Two of these arms carry the filter lid of a pool robot on hidden pins, so 40,000 are made a year. Positions are from the pin's axis, rearward and up.

- **Pin:** 3 mm steel, fixed in two lugs with 11 mm between them.
- **Lid:** two bosses for 3.5 mm screws, 43 and 69 mm behind the pin, their faces 4.5 mm below it.
- **Obstacle:** the fixed deck ends about 23.5 mm behind the pin, its edge 6 to 10 mm above it. The lid must swing 100° round that edge.
- **Stop:** at 100° the arm meets a fixed rib whose underside is 3 mm above the pin, 19 to 22 mm behind it.
- **Slot in the shell below:** 10.8 mm wide.
- **Load:** 16 N at each pin, as water pushes the closed lid upward.
- **Surroundings:** pool water, 4 to 45 °C.

A straight arm would strike the deck, so this one is a swan neck: down from the pin, round beneath the deck's edge and up to the lid. The neck's inner radius is 27.5 mm, which clears the edge at about 25 mm through the whole swing.

The barrel is 10.2 mm long between lugs 11 mm apart, with a 3.2 mm bore. The short stalk beside it has a face 3 mm off the pin's axis, which lands flat on the stop at 100°.

The weakest section is the foot at the nearer screw, 9 x 5 mm less a 3.8 mm hole. There 16 N x 43 mm gives about 32 MPa, which glass-filled nylon carries even when wet.

It is injection moulded and parted in its middle plane, so the neck needs only slight draft to each side. A slide with two pins forms the screw holes.

CAD program (CadQuery, mm):

```python
"""Hinge arm. A swan neck in (y, z) about the hinge pin."""

import math
import cadquery as cq

HINGE_Y = 113
HINGE_Z = 209.5
LID_OPEN = 100
NECK_R, NECK_W, ARM_T, ARM_Z, ARM_FOOT_T, ARM_HOLE, ARM_SCREWS = 27.5, 9.5, 4.5, 205, 5, 3.8, (156, 182)


def polar(r, degrees, centre=(0, 0)):
    return centre[0] + r * math.cos(math.radians(degrees)), centre[1] + r * math.sin(math.radians(degrees))


foot, low = ARM_Z - HINGE_Z, -LID_OPEN - 11

neck = (
    cq.Workplane("YZ")
    .moveTo(*polar(NECK_R + NECK_W, low))
    .threePointArc(polar(NECK_R + NECK_W, (low - 7.5) / 2), polar(NECK_R + NECK_W, -7.5))
    .lineTo(*polar(NECK_R, -9.5))
    .threePointArc(polar(NECK_R, (low - 9.5) / 2), polar(NECK_R, low))
    .close()
    .extrude(ARM_T / 2, taper=1)
)
web = (
    cq.Workplane("YZ")
    .transformed(rotate=(0, 0, -LID_OPEN))
    .polyline([(0, -3), (NECK_R + 3, -5.8), (NECK_R + 3, 3), (0, 3)])
    .close()
    .extrude(ARM_T / 2, taper=0.5)
)
boss = cq.Workplane("YZ").circle(7.2 / 2).extrude(5.1, taper=1)

y0, y1 = NECK_R + 2, ARM_SCREWS[1] - HINGE_Y + 5
pad = (
    cq.Workplane("YZ")
    .center((y0 + y1) / 2, foot - ARM_FOOT_T / 2)
    .rect(y1 - y0, ARM_FOOT_T)
    .extrude(4.5, taper=0.5)
)

pin_hole = cq.Workplane("YZ", origin=(-6, 0, 0)).circle(3.2 / 2).extrude(12)
screw_holes = (
    cq.Workplane("XY", origin=(0, 0, foot))
    .pushPoints([(0, y - HINGE_Y) for y in ARM_SCREWS])
    .circle(ARM_HOLE / 2)
    .extrude(-ARM_FOOT_T)
)

half = neck.union(web).union(boss).union(pad)
result = half.union(half.mirror("YZ")).cut(pin_hole).cut(screw_holes)
```
